The turning half of a motor's angle sensor is a sleeve, 12.7 mm in the bore and 20 mm outside, pushed over the tail of the shaft against a shoulder, and it has to be held there at 4,200 rpm and come off again for repair. Take the sleeve's outer end as z = 0: the tail stops 2 mm inside it and has a central M5 thread, the screw's head is 8.5 mm across, and a cover lies 19.5 mm further out. A key already carries the turning, so only an axial hold is asked for, on 800 motors a year.

An M5 head is smaller than the sleeve's bore, so the screw needs a thick washer to reach the sleeve. This one is 20 mm across, the same as the sleeve, and 3 mm thick, to spread the screw's force over the whole end face.

A loose washer could sit off centre and upset the balance. A nose of 12.6 mm therefore enters the 12.7 mm bore. It is 1.5 mm long, which leaves 0.5 mm before the end of the tail: the screw always clamps the sleeve, and the nose never bottoms on the shaft.

All its shapes are round, so it is turned and drilled from free-cutting steel bar in one setting, nose first, and then plated. The 5.5 mm hole clears the screw, as the nose does the centring.

The model, in build123d:

```python
"""Resolver retainer."""

from build123d import *

EDGE = 0.3  # broken edge
CLEARANCE = {3: 3.4, 4: 4.5, 5: 5.5}
SLEEVE_D = 20
RETAINER_T, RETAINER_NOSE, RETAINER_NOSE_D = 3, 1.5, 12.6


def rounded(corners):
    """A sketch through corners (x, y, radius)."""
    with BuildSketch() as sketch:
        Polygon(*[c[:2] for c in corners], align=None)
        for radius in {c[2] for c in corners if c[2]}:
            spots = [Vector(c[:2]) for c in corners if c[2] == radius]
            fillet([v for v in sketch.vertices() if any((Vector(v) - s).length < 1e-6 for s in spots)], radius)
    return sketch.sketch


def section(points):
    """Half section (radius, z) of a round piece, to be revolved about Z."""
    return Plane.XZ * rounded([(*p, 0)[:3] for p in points])


nose = RETAINER_NOSE_D / 2
with BuildPart() as retainer:
    revolve(section([(CLEARANCE[5] / 2, -RETAINER_NOSE), (nose - EDGE, -RETAINER_NOSE), (nose, EDGE - RETAINER_NOSE), (nose, 0), (SLEEVE_D / 2, 0),
                     (SLEEVE_D / 2, RETAINER_T), (CLEARANCE[5] / 2, RETAINER_T)]), Axis.Z)

result = retainer.part
```
